- A dark border that fills the joint between a robot's white side cover and its dark hood.
- The cover's outline is 712 mm long and 588 mm high above the floor, with upper corners of 95 mm radius.
- Measured outward from the chassis wall: the hood's end lies at 2 mm, the cover's cut-back edge at 18 mm. That edge is 3.5 mm wide ABS.
- Behind the band's rear leg, the rear panel's lip lies at 2.5 mm, up to 510 mm above the floor. Behind its upper rear corner, the head of an M5 screw reaches 2.75 mm.
- The cut-back edge runs over the top and down both ends to 430 mm above the floor.
- The piece stays on the cover when it is taken off, and must not rub on the hood.
- No load but knocks; indoor use.
- One for each side, 120 a year.

The joint to fill is 16 mm wide. A band 15 mm thick, sitting on the cover's edge, leaves 1 mm to the hood, enough to keep the two from rubbing. At the rear it leaves 0.5 mm to the panel's lip and only 0.25 mm to the screw's head, so a sheet that measures over 15 mm is skimmed to 15 mm before it is routed.

That thickness is a stock sheet, so the band is routed flat from coloured ABS in one piece: an arch with two short legs. It needs no paint and no mould, and it bonds readily to the ABS cover. The bond runs along the whole 3.5 mm edge, about 950 mm long.

The outside repeats the cover's outline, with the same 95 mm corners, and ends square at 430 mm above the floor to meet the step in the cover. The band is 28 mm wide all round, so its inner corners have a radius of 67 mm.

The model, in build123d:

```python
"""Trim band, drawn flat: x runs along the robot, y is the height above the floor, and z = 0 is the face toward the hood, 3 mm out from the chassis wall."""

from build123d import *

SIDE_L, SIDE_LOW, SIDE_TOP = 712, 30, 588
SIDE_R_TOP, SIDE_R_LOW = 95, 75
TRIM_T = 15
TRIM_W = 28
TRIM_END = 430
CUT = Mode.SUBTRACT


def patch(x0, x1, y0, y1, radius=0, mode=Mode.ADD):
    """A rectangle in the open sketch."""
    with Locations(((x0 + x1) / 2, (y0 + y1) / 2)):
        if radius:
            RectangleRounded(abs(x1 - x0), abs(y1 - y0), radius, mode=mode)
        else:
            Rectangle(abs(x1 - x0), abs(y1 - y0), mode=mode)


def outline(*corners):
    """A sketch through the corners (x, y) or (x, y, radius)."""
    with BuildSketch() as sketch:
        with BuildLine():
            Polyline(*[c[:2] for c in corners], close=True)
        make_face()
        for x, y, radius in (c for c in corners if len(c) == 3):
            fillet(sketch.vertices().sort_by_distance((x, y, 0))[0], radius)
    face = sketch.face()
    return face if face.normal_at().Z > 0 else -face


def side_outline(inset=0):
    x, low, top = SIDE_L / 2 - inset, SIDE_LOW + inset, SIDE_TOP - inset
    return outline((-x, low, SIDE_R_LOW - inset), (x, low, SIDE_R_LOW - inset), (x, top, SIDE_R_TOP - inset), (-x, top, SIDE_R_TOP - inset))


with BuildPart() as band:
    with BuildSketch():
        add(side_outline())
        add(side_outline(TRIM_W), mode=CUT)
        patch(-SIDE_L, SIDE_L, 0, TRIM_END, mode=CUT)
    extrude(amount=TRIM_T)

result = band.part
```
